The chute of a chip conveyor is shifted sideways until it stands centrally in the lathe's outlet, then screwed to a strip on each side. This part fills the gap that is left between chute wall and strip, so that the screws don't pull the wall out of shape.

- The gap is 2 mm on each side when the chute stands in the middle, and up to 4 mm when it is shifted. Other thicknesses must be possible with the same outline.
- Three M4 screws cross the gap, 300 mm apart and level with each other.
- Measured from the screws' axes, both faces are flat from 14 mm below to 10 mm above. The strip is 680 mm long, with the middle screw halfway.
- It must go in from above with the chute in place, and be exchangeable with the screws only loosened.
- Load: the screws' clamping. Emulsion wets it.
- 400 a year.

Because it has to slip in over screws that are already there, the shim is a comb: a flat strip with three slots open at the bottom. It is lowered from above until the slots straddle the screws, and comes out the same way without removing any.

The slots are 6 mm wide, which leaves 1 mm on each side of an M4 screw. They end 3 mm above the screws' axes, with 7 mm of strip over them to hold the comb together.

At 640 x 20 mm it supports the wall at all three screws and 20 mm beyond the outer ones. It stays on the flat part of both faces, and its top edge is level with the strip's.

It is laser-cut from S235 sheet and painted. Steel doesn't creep under the screws, as a plastic packer would. This one is 2 mm thick, for a centred chute; for another gap the same outline is cut from another sheet.

The model, in build123d:

```python
"""Chute shim. Drops over the screws once the chute is in, and fills the play beside it; it is cut 0.5 to 4 thick, and picked to suit.
Origin: on the middle screw"""

from build123d import *

CORNER_R = 3  # of sheet corners that hands meet
CHUTE_PLAY = 2
CHUTE_SCREW_PITCH = 300
CHUTE_SLOT = (10, 6)
SHIM_L, SHIM_H = 640, 20


def across(x=0.0):
    """The plane of (y, z) at that x."""
    return Plane.YZ.offset(x)


CUT = Mode.SUBTRACT

with BuildPart() as part:
    with BuildSketch(across()):
        RectangleRounded(SHIM_L, SHIM_H, CORNER_R)
        with Locations((0, -SHIM_H / 2)), GridLocations(CHUTE_SCREW_PITCH, 0, 3, 1):
            SlotCenterToCenter(SHIM_H, CHUTE_SLOT[1], rotation=90, mode=CUT)
    extrude(amount=CHUTE_PLAY / 2, both=True)

result = part.part
```
